- Seals a flat aluminium cover on the side of a cast robot housing against coolant mist and oil, to IP54.
- The cover comes off for service, so the seal must come away cleanly.
- Both faces share one outline, measured from the centre of a 75 mm radius: that arc, and two corners of 30 mm radius centred at x = −60, y = ±33, joined by tangents.
- Sealing land: 12 mm wide on the housing and 13 mm on the cover, all round.
- Eight M3 screws: six at a radius of 68 mm, at ±22°, ±66° and ±112° from +x, and two at x = −81, y = ±30.
- The cover is 6.35 mm thick at its land.
- Static joint, 5 to 40 °C.
- 400 a year.

Oil and coolant call for nitrile rubber, and a static flat joint needs no moulded section. I cut the gasket from 1 mm sheet with a steel-rule die, which makes outline and holes in one stroke.

The rubber is soft, 50 Shore A, because the screws are only M3 and up to 65 mm apart. The screws are tightened to 0.6 N m, about 1 kN each. On the 11.5 mm of width that both lands press, some 5400 mm² in all, that makes 1.5 MPa. It takes only a few hundredths of a millimetre off so wide a band, which makes up for errors of that size in the faces without bowing the cover much. A squeeze of a fifth would be too much: rubber keeps its volume, so the outer edge would come about 1 mm out of the joint.

The outer edge stays 0.5 mm inside the housing's outline, so that it doesn't show or get caught. The inner edge follows the cover's land, 13 mm in. That gives a band 12.5 mm wide. The screw holes are 3.4 mm; at the two screws on the straight side, 2.3 mm of rubber remains between hole and inner edge, the narrowest place. Only 1.3 mm of it is pressed, since the housing's land ends 1 mm before the cover's.

The model, in build123d:

```python
"""Side gasket."""

import math
from types import SimpleNamespace as Sizes
from build123d import *

SHOULDER_OFFSET = 88  # J1 to J2
PITCH = {3: 0.5, 4: 0.7, 5: 0.8, 6: 1, 8: 1.25, 10: 1.5}
CLEAR = {3: 3.4, 4: 4.5, 5: 5.5, 6: 6.6, 8: 9, 10: 11}
WASHER = {5: (9, 1), 6: (11, 1.6)}  # hardened and captive, under the heads of the links' screws
EFFICIENCY = 0.75  # of a strain wave gear with its seals
FLANGE_HALF = 4  # the gear case's flange lies this deep in the barrel
LINK_PILOT = 2.5
CAM_RELIEF = 1
SEAL_WIDE = 4
SNAP = 1.5
FRONT_LIP, FRONT_RIM = 1.5, 5  # of the front plate: behind the front rotor bearing, and round the motor case
SEAM_SEAL = 3  # the section of the lip seal in a link's skirt
CASE_GROOVE = 2
BALL_WIDE = 7
BALL_SECTION = 6
PLATE = 11
PLATE_STEP = 2
PCB, RING_HUB, RING_PLAY, ENCODER_GAP = 1.6, 4.5, 0.5, 1.5
CARRIER_FLOOR = 4
BUSH = 5
BOARD_GAP = 4


def drive(**given):
    """One size of cartridge, with the places along its axis worked out."""
    s = Sizes(**{"own": given["name"], "rows": 1, **given})
    s.out = s.neck + s.cross_wide  # output face
    s.ring_top = s.out - LINK_PILOT - 1 - s.mount_screw  # the outer ring's face, under the heads of the mounting screws
    s.deck = s.ring_top - s.ring_wide  # its other face, on the gear case
    s.spline_front = s.neck - s.cup
    s.spline_back = s.spline_front - s.spline_wide
    s.case_groove = s.spline_back - 2.5 - CASE_GROOVE
    s.seal_front = s.spline_back - CAM_RELIEF
    s.ball_front = s.seal_front - SEAL_WIDE - SNAP
    s.ball_back = s.ball_front - BALL_WIDE
    s.wall_back = s.ball_back - FRONT_LIP
    s.gear_heads = s.wall_back + s.gear_screw + 0.5  # the gear's screws bear here, sunk in the front plate
    s.gear_front = s.gear_heads + s.gear_long + 0.5  # and end in the gear case's inner flange
    s.stack_front = s.wall_back - 1 - s.winding
    s.inner_seal_front = s.stack_front - s.stack / 2
    s.case_back = s.stack_front - s.stack - s.winding - 1
    s.plate_back = s.case_back - PLATE
    s.rim_back = s.plate_back + PLATE_STEP
    s.brake_back = s.plate_back - s.brake_wide
    s.shaft_front = s.spline_back + 1.5
    s.shaft_back = s.brake_back - RING_PLAY - RING_HUB
    s.ring_back = s.shaft_back - RING_PLAY - RING_HUB  # both encoder rings end here
    s.reader_front = s.ring_back - ENCODER_GAP
    s.floor = s.reader_front - PCB
    s.carrier_back = s.floor - CARRIER_FLOOR
    s.bush_back = s.carrier_back - 0.5 - BUSH
    s.board_front = s.carrier_back - BOARD_GAP
    s.case = s.gear + 5
    s.plate_pcd = s.motor_case + 5
    s.plate = s.plate_pcd + 6
    s.front_plate = max(s.case, s.plate)
    s.front_pilot, s.front_groove = s.race + 6, s.race + 7.2
    s.ball_od = s.shaft + 2 * BALL_SECTION
    s.spring_bore, s.spring = s.ball_od - 4, s.ball_od - 0.6
    s.plate_bore = s.shaft + 7
    s.brake_seat, s.brake_flats, s.ring_seat = s.shaft - 1, s.shaft - 3, s.shaft - 4
    s.cam_pcd = (s.shaft + s.bore) / 2
    s.brake_pcd = s.brake - 8
    s.motor_ring, s.output_ring = s.brake - 18, s.brake - 27
    s.reader_pcd = (s.motor_ring + s.carrier_bore) / 2
    s.leg_pcd = (s.carrier + s.carrier_bore) / 2
    s.bush = s.cable_bore + 2
    s.mouth = max(s.case, s.board) + 2  # the barrel's bore behind the flange
    s.mouth_long = 2 * s.mount_screw + 11
    s.recess = s.flange + 2  # the link's skirt round the flange
    s.seam_seal = s.flange + 2 * SEAM_SEAL
    s.web_back = s.out + s.web
    s.spot = s.link_pcd + WASHER[s.link_screw][0] + 0.5
    s.link_bore = s.bore + 11
    s.lead_r = s.board / 2 - s.lead_slot / 2 - s.lead_room  # the motor's leads pass plate, carrier and board in a notch
    s.plate_notch = s.stator / 2 + 4 - s.lead_slot
    s.mount_thread = math.ceil(s.mount_long - s.ring_top - FLANGE_HALF + 1.5 * PITCH[s.mount_screw])
    s.plate_thread = math.ceil(s.plate_long + s.rim_back - s.wall_back + FRONT_RIM + 1.5 * PITCH[3])
    s.link_thread = math.ceil(s.link_long - s.web - WASHER[s.link_screw][1] + 1.5)
    s.dowel_turn = 180 / s.link_screws
    s.rated = min(s.motor_torque * s.ratio * EFFICIENCY, s.gear_average)
    return s


LARGE = drive(name="Large", barrel=150, flange=140, mount_pcd=130, mount_screw=5, mount_long=30, keeper_long=20, neck=8,
              size=32, ratio=120, gear=110, gear_pcd=100, gear_screw=5, gear_long=35, spline_wide=14, cup=23.8, teeth_d=81.28, case_bore=84, case_ring=107,
              boss=52, boss_thick=7, bore=26, boss_pcd=40, cup_screw=8, cup_long=16, cup_pin=5, cup_pin_pcd=45,
              cross_wide=18, ring_wide=13.5, race=108, roller=8, tilt=550, front_ring=115, inner=78, link_pcd=62, link_screw=6, link_screws=14, link_long=25, web=12,
              stator=94, stack=32, winding=5.5, stator_bore=66, rotor_bore=51, motor_case=100, plate_long=55, shaft=40, snap_shaft=38.5, snap_bore=53.5, spring_free=3.8,
              tube=25, tail_od=32, inner_seal_wide=4, cable_bore=21, power_wire=3.2, phase_wire=2.6,
              brake=70, brake_wide=21, brake_long=30, carrier=88, carrier_bore=73, window=43, leg_long=45, post_pcd=80, board=94, board_bore=28, lead_slot=10, lead_room=1,
              motor_torque=4.4, rpm=3300, gear_average=281, brake_torque=4, peak=459, speed=163,
              grams=Sizes(spline=440, cup=150, cam=260, outer=570, inner=880, stator=540, windings=275, rotor=270, brake=410, disc=45))
MEDIUM = drive(name="Medium", barrel=124, flange=114, mount_pcd=104, mount_screw=4, mount_long=25, keeper_long=16, neck=8,
               size=25, ratio=100, gear=85, gear_pcd=75, gear_screw=4, gear_long=30, spline_wide=10, cup=21.8, teeth_d=63.5, case_bore=66, case_ring=82,
               boss=40, boss_thick=5.5, bore=20, boss_pcd=30, cup_screw=6, cup_long=12, cup_pin=4, cup_pin_pcd=34,
               cross_wide=14, ring_wide=10.5, race=85, roller=6, tilt=250, front_ring=92, inner=56, link_pcd=44, link_screw=6, link_screws=10, link_long=20, web=10,
               stator=76, stack=32, winding=5, stator_bore=53, rotor_bore=40, motor_case=81, plate_long=55, shaft=35, snap_shaft=33.8, snap_bore=48.2, spring_free=3.3,
               tube=17, tail_od=23, inner_seal_wide=3, cable_bore=14, power_wire=3.2, phase_wire=2.6,
               brake=68, brake_wide=21, brake_long=30, carrier=88, carrier_bore=73, window=43, leg_long=45, post_pcd=80, board=94, board_bore=28, lead_slot=10, lead_room=1,
               motor_torque=2.5, rpm=3800, gear_average=140, brake_torque=2.5, peak=204, speed=225,
               grams=Sizes(spline=180, cup=75, cam=140, outer=320, inner=410, stator=355, windings=190, rotor=170, brake=340, disc=40))
MEGA_FIT_6 = Sizes(deep=11, out=11, contacts=[(aside, high) for high in (4, 9.5) for aside in (-5.7, 0, 5.7)], pegs=[(8.65, -5.7), (8.65, 5.7)])  # Molex 76825-0006
MEGA_FIT_2 = Sizes(deep=11, out=11, contacts=[(0, 9.5), (0, 4)], pegs=[(8.65, 0)])  # Molex 76825-0002, 26 A
MICRO_FIT_2 = Sizes(deep=6, out=8, contacts=[(-1.5, 2.7), (1.5, 2.7)], pegs=[(4.6, 0)])  # Molex 43650-0200, 10.5 A on 18 AWG with insulation to 1.85
PICO_LOCK = Sizes(deep=0, out=3, contacts=[(0, 2.2)], pegs=[])  # Molex 504050-0691, 3 A
LARGE.layout = MEDIUM.layout = Sizes(
    size=LARGE, motor=(MEGA_FIT_6, -34, 5, 90), shaft_power=(MEGA_FIT_2, -19.5, 5, 90), shaft_bus=(PICO_LOCK, 24, 14, 90),
    chain_power=(MEGA_FIT_2, -6, -40, 270), wrist_power=(MICRO_FIT_2, 5, -44, 270), chain_bus=(PICO_LOCK, -19, -38, 270),
    brake=(10, 38.8), encoder=(20, 31.2), bridges=[(31, 3), (30, -11), (13.5, -23.5)], pad=(18, 10))
GASKET_SHEET = 1
COVER_INSET = 7
COVER_RIM = 12
SIDE_CORNER = 30
SIDE_CORNER_AT = (28, 33)
SIDE_SCREW_TURNS, SIDE_SCREW_FLAT = (22, 66, 112), 30
UP = (Align.CENTER, Align.CENTER, Align.MIN)
DOWN = (Align.CENTER, Align.CENTER, Align.MAX)


def polar(d, turn):
    return d / 2 * math.cos(math.radians(turn)), d / 2 * math.sin(math.radians(turn))


def belt(circles):
    """The outline round circles (x, y, r) that are listed counterclockwise: for each, the angles at which its arc starts and ends."""
    leave = [math.degrees(math.atan2(b[1] - a[1], b[0] - a[0]) - math.acos((a[2] - b[2]) / math.dist(a[:2], b[:2]))) for a, b in zip(circles, circles[1:] + circles[:1])]
    return [(*c, leave[k - 1], leave[k - 1] + (leave[k] - leave[k - 1]) % 360) for k, c in enumerate(circles)]


def belt_sketch(circles, plane=Plane.XY):
    with BuildSketch(plane) as sketch:
        with BuildLine():
            arcs = [CenterArc((x, y), r, start, end - start) for x, y, r, start, end in belt(circles)]
            for a, b in zip(arcs, arcs[1:] + arcs[:1]):
                Line(a @ 1, b @ 0)
        make_face()
    return sketch.sketch


def drilled(d, depth, points, z=0, way=-1):
    """Cuts holes into the face at z of the part being built, down (-1) or up (1)."""
    with Locations([(x, y, z) for x, y in points]):
        Cylinder(d / 2, depth, align=DOWN if way < 0 else UP, mode=Mode.SUBTRACT)


def side_circles(inset=0):
    """Outline of the shoulder's side cover, about J2; x is the arm's forward."""
    y, z = SIDE_CORNER_AT
    return [(0, 0, LARGE.barrel / 2 - inset), (y - SHOULDER_OFFSET, z, SIDE_CORNER - inset), (y - SHOULDER_OFFSET, -z, SIDE_CORNER - inset)]


def side_points():
    half = [polar(LARGE.barrel - 2 * COVER_INSET, turn) for turn in SIDE_SCREW_TURNS] + [(SIDE_CORNER_AT[0] - SIDE_CORNER - SHOULDER_OFFSET + COVER_INSET + 2, SIDE_SCREW_FLAT)]
    return half + [(x, -y) for x, y in reversed(half)]


circles = side_circles
points = side_points()

with BuildPart() as gasket:
    extrude(belt_sketch(circles(0.5)), GASKET_SHEET)
    extrude(belt_sketch(circles(COVER_RIM + 1)), GASKET_SHEET, mode=Mode.SUBTRACT)
    drilled(CLEAR[3], GASKET_SHEET, points, GASKET_SHEET)

result = gasket.part
```
